- The long member of a robot's upper arm, between shoulder and elbow.
- Each end meets a flange with a plug 80.88 mm across and 20 mm long, behind a collar 86 mm across. The collars' faces are 261.7 mm apart. That distance sets the arm's length.
- Two 3 mm pins lock each plug, on opposite sides, 6 mm from the collar's face.
- The shoulder's and the elbow's axes must end up parallel.
- Load: 150 N m at peak, as bending or as twist. The arm has to place parts precisely, so it should flex little.
- Inside: a 4 mm wire bundle and its stick-on mount.
- Outside: band clamps for a hose guide, at any angle.
- Its mass is carried by the shoulder at all times.
- Visible, wiped down, dusty surroundings.
- 1,500 a year.

A round tube is stiff in bending and in twist for its mass, and gives the band clamps a seat at any angle. It is cut from extruded 6061-T6 and turned bright outside.

The outside is 86 mm, level with the collars, and the wall is 3 mm. At 150 N m its ends tilt against each other by 150,000 × 261.7 / (69,000 × 674,500) = 0.0008 rad.

Extruded bores aren't true enough for a thin bond line. Both ends are therefore bored to 81 mm, 21 mm deep, which leaves 0.06 mm of glue round the plug and 1 mm behind it. The wall there is 2.5 mm, and sees 150,000 / 13,300 = 11 MPa in bending, far below the alloy's yield.

The ends are faced parallel, since they set the flanges square. The round plugs could still turn in their bores, so the glue cures in a jig that holds the shoulder's and the elbow's axes parallel. The pin holes are drilled through tube and plug together after bonding, so they line up.

The model, in CadQuery:

```python
"""Upper tube."""

import cadquery as cq

UPPER_ARM = 425
LEAD = 0.5
PORT = 70.65
UPPER_R = 43
UPPER_WALL = 3
UPPER_COLLAR = 11
UPPER_SPIGOT = 20
TUBE_SEAT = 0.5
TUBE_PIN = 3
TUBE_PIN_AT = 6
UPPER_LEN = UPPER_ARM - 2 * (PORT + UPPER_COLLAR)

bore_r = UPPER_R - UPPER_WALL
seat_r = bore_r + TUBE_SEAT
depth = UPPER_SPIGOT + 1

# Half section of the tube, as (radius, z), bored at both ends for a bonded spigot
tube = (
    cq.Workplane("XZ")
    .polyline([
        (UPPER_R, 0),
        (UPPER_R, UPPER_LEN),
        (seat_r + LEAD, UPPER_LEN),
        (seat_r, UPPER_LEN - LEAD),
        (seat_r, UPPER_LEN - depth),
        (bore_r, UPPER_LEN - depth),
        (bore_r, depth),
        (seat_r, depth),
        (seat_r, LEAD),
        (seat_r + LEAD, 0),
    ])
    .close()
    .revolve(360, (0, 0, 0), (0, 1, 0))
)

# Pin holes across both walls, near each end
pins = (
    cq.Workplane("YZ")
    .pushPoints([(0, TUBE_PIN_AT), (0, UPPER_LEN - TUBE_PIN_AT)])
    .circle(TUBE_PIN / 2)
    .extrude(2 * UPPER_R, both=True)
)

result = tube.cut(pins)
```
